The lid closes the gearbox of a floor robot's side brush, carries the motor and steadies the output gear. Origin on the output axis; height 0 at the case's rim, up positive; mm.
- Case: 1.6 wall outside radii of 12.5 at (0, 0), 9.8 at A (12.9, 15.1), 10.3 at B (2.0, 20.2), 10.9 at C (−8.8, 12.6), 3 at the motor screw (16.9, 1.4).
- Fixed 2 mm pins end at +0.6 (A), +0.4 (B), −2.8 (C). Gears below them end at −0.3, −3.2, −6.2.
- Gate stub on A's gear, radius 3.
- Output gear: top −9.9, bore 4.55, 12 deep; 12 N sideways at stall.
- Motor on top at (8.9, 4.3): 28 g, boss 6.4, two M2 screws 17 apart, along −20°. Its shaft ends at −3.4; the pinion fills −3.3 to −0.3.
- Chassis screws, 2.9: (−2.5, 35.2), (−16, −10), (24.7, 23.8).
- Grease, dust; 50,000 a year.

Two things must line up at once here: three pin tips and the output gear. A flat 1.6 mm plate in acetal, moulded in one shot, holds them all. Acetal also makes a good journal for the gear.

Two tapered tongues 5 mm deep find the inside of the case first, and then funnels lead the pins into 2.1 mm holes. A third tongue, kept to 2.8 mm over B's gear, comes in after the pins at B and C. Over B and C the holes sit in posts that end 0.2 mm above the gears. A ring groove 0.4 mm deep clears the gate stub on A's gear.

The output gear turns on a 4.3 mm pivot that enters its bore by 4 mm. The post above it is 6.4 mm thick and stops 0.15 mm over the gear. Its 3.2 mm core leaves 1.6 mm of wall, as thick as the plate. At stall, 12 N at 11.5 mm from the plate bends the post's root with about 6 MPa.

CAD program (CadQuery, mm):

```python
"""Side gear lid. X and Y start on the output axis; Z counts from the floor under the robot, so the case's rim, height 0 in the brief, lies at Z = 47.4."""

from math import acos, atan2, cos, degrees, dist, radians, sin, tan
import cadquery as cq

THIN = 1.6  # cases and ribs
DRAFT = 0.6  # degrees
GATE_RELIEF = 0.4  # depth of a flat or groove that gives a gate's stub room
LARGE, SMALL, TINY = 2.9, 2.2, 2  # thread-forming screws
CLEAR = {LARGE: 3.2, SMALL: 2.5, TINY: 2.1}
ARM_Y = (113.1, 119, 126.5)  # levels in the robot's wheel drive, which shares these gears; the second one sets the end of C's post here
MODULES = (0.5, 0.5, 0.6, 0.7)
PINION_TEETH, WHEEL_TEETH = 12, (34, 36, 32, 32)
CENTRES = [m * (PINION_TEETH + n) / 2 for m, n in zip(MODULES, WHEEL_TEETH)]
CLUSTER_WIDTHS = ((2.5, 3.2), (2.6, 4), (3.4, 5.5))  # wheel, pinion
CLUSTER_GATES = (3, 3, 3.2)  # radii on the wheels' faces, outside the lids' bosses
CLUSTER_Y = (122.2, 119.2, 115.4)  # where wheel and pinion meet
FINAL_W, FINAL_Y = 5, 110.1
PIN_D = 2
PIN_PLAY = 0.1
PIN_Y, PIN_L = (115.6, 113.3, 106.2), (10, 12, 16)  # feet and lengths
SIDE_DROP = 77.6  # taken off the wheel drive's levels (ARM_Y, CLUSTER_Y, FINAL_Y, PIN_Y) to give Z here
SIDE_CASE_Z = (30.4, 47.4)
SIDE_PIN_Y = (PIN_Y[0], 109.4, PIN_Y[2])  # here the second pin is a long one
SIDE_EARS = [(-2.5, 35.2), (-16, -10), (24.7, 23.8)]  # about the brush's axis


def polar(r, angle, about=(0, 0)):
    return about[0] + r * cos(radians(angle)), about[1] + r * sin(radians(angle))


def heading(a, b):
    return degrees(atan2(b[1] - a[1], b[0] - a[0]))


def hull(*circles):
    """A belt laid round circles (centre, radius), given counter-clockwise."""
    following = circles[1:] + circles[:1]
    ways = [heading(a, b) - degrees(acos((ra - rb) / dist(a, b))) for (a, ra), (b, rb) in zip(circles, following)]
    belt = cq.Workplane("XY", origin=(0, 0, SIDE_CASE_Z[1])).moveTo(*polar(circles[0][1], ways[-1], circles[0][0]))
    for (centre, r), (next_centre, next_r), start, end in zip(circles, following, ways[-1:] + ways, ways):
        middle = start + (end - start) % 360 / 2
        belt = belt.threePointArc(polar(r, middle, centre), polar(r, end, centre)).lineTo(*polar(next_r, end, next_centre))
    return belt.close()


def lean(depth, draft=DRAFT):
    """How far a drafted wall leans over that depth."""
    return depth * tan(radians(draft))


def turned(centre, *profile):
    """A profile of points (radius, level), turned about the upright axis through centre."""
    return cq.Workplane("XZ", origin=(*centre, 0)).polyline(profile).close().revolve(360, (0, 0, 0), (0, 1, 0))


def boss(d, centre, z0, z1):
    """A drafted round post, widest at level z0."""
    return turned(centre, (0, z0), (d / 2, z0), (d / 2 - lean(abs(z1 - z0)), z1), (0, z1))


SIDE_GEARS = [(0, 0)]
for centre_distance, direction in zip(CENTRES[::-1], (125, 35, -25, -110)):
    SIDE_GEARS = [polar(centre_distance, direction, SIDE_GEARS[0])] + SIDE_GEARS
SIDE_MOTOR_SCREWS = [polar(8.5, a, SIDE_GEARS[0]) for a in (-20, 160)]


def pin_guide(centre, mouth, tip):
    """The hole in a lid that finds a gear pin's tip."""
    r, depth = (PIN_D + PIN_PLAY) / 2, min(0.6, (tip - mouth) / 2)
    return turned(centre, (0, mouth), (r + lean(depth, 40), mouth), (r, mouth + depth), (r, tip + 0.1), (0, tip + 0.1))


def spigot(centre, r, angles, face, depth):
    """A lid's tapered tongue, which finds the inside of the case's wall; one 5 deep does so before the pins reach their holes."""
    inner, outer, slope = r - 1.7, r - 0.05, lean(depth, 4)
    ring = turned(centre, (inner, face), (outer, face), (outer - slope, face - depth), (inner + slope, face - depth))
    wedge = (
        cq.Workplane("XY", origin=(*centre, face))
        .polyline([(0, 0), polar(2 * r, angles[0]), polar(2 * r, angles[1])])
        .close()
        .extrude(-depth, taper=4)
    )
    return ring.intersect(wedge)


SIDE_ROOMS = (9.8, 10.3, 10.9, 12.5)  # inside the case, round the three clusters and the brush gear


def side_outline(extra):
    _, first, second, third, output = SIDE_GEARS
    return hull((output, SIDE_ROOMS[3] + extra), (SIDE_MOTOR_SCREWS[0], 3 + extra), *[(centre, r + extra) for centre, r in zip((first, second, third), SIDE_ROOMS)])


z, shoulder, tip = SIDE_CASE_Z[1], FINAL_Y + FINAL_W + 0.15 - SIDE_DROP, FINAL_Y + 1 - SIDE_DROP
motor, first, second, third, output = SIDE_GEARS
mouths = (z, CLUSTER_Y[1] + CLUSTER_WIDTHS[1][0] + 0.2 - SIDE_DROP, ARM_Y[1] - SIDE_DROP)

lid = side_outline(THIN).extrude(THIN)
for ear in SIDE_EARS:
    lid = lid.union(hull((ear, 3.4), (polar(4, heading(ear, (2, 10)), ear), 4)).extrude(THIN))
for d, centres in ((6.6, [motor]), (2.2, SIDE_MOTOR_SCREWS), (CLEAR[LARGE], SIDE_EARS)):
    lid = lid.pushPoints(centres).circle(d / 2).cutBlind(THIN)

# a groove, in which the stub of a cluster's gate runs free
lid = lid.pushPoints([first]).circle(CLUSTER_GATES[0] + 0.9).circle(CLUSTER_GATES[0] - 0.9).cutBlind(GATE_RELIEF)

lid = (
    lid.union(spigot(output, SIDE_ROOMS[3], (212, 304), z, 5))
    .union(spigot(third, SIDE_ROOMS[2], (135, 205), z, 5))
    .union(spigot(second, SIDE_ROOMS[1], (72, 118), z, 2.8))
    .union(boss(4.6, second, z, mouths[1]))
    .union(boss(5, third, z, mouths[2]))
)

# pivot of the brush gear
pivot_r = 4.3 / 2 - lean(shoulder - tip - 0.8)
pivot = turned(
    output,
    (0, z),
    (3.2, z),
    (3.2 - lean(z - shoulder), shoulder),
    (4.3 / 2, shoulder),
    (pivot_r, tip + 0.8),
    (pivot_r - lean(0.8, 30), tip),
    (0, tip),
)
lid = lid.union(pivot).cut(boss(3.2, output, z + THIN, shoulder + 1.85))

for centre, mouth, foot, length in zip((first, second, third), mouths, SIDE_PIN_Y, (PIN_L[0], PIN_L[2], PIN_L[2])):
    lid = lid.cut(pin_guide(centre, mouth, foot + length - SIDE_DROP))

result = lid
```
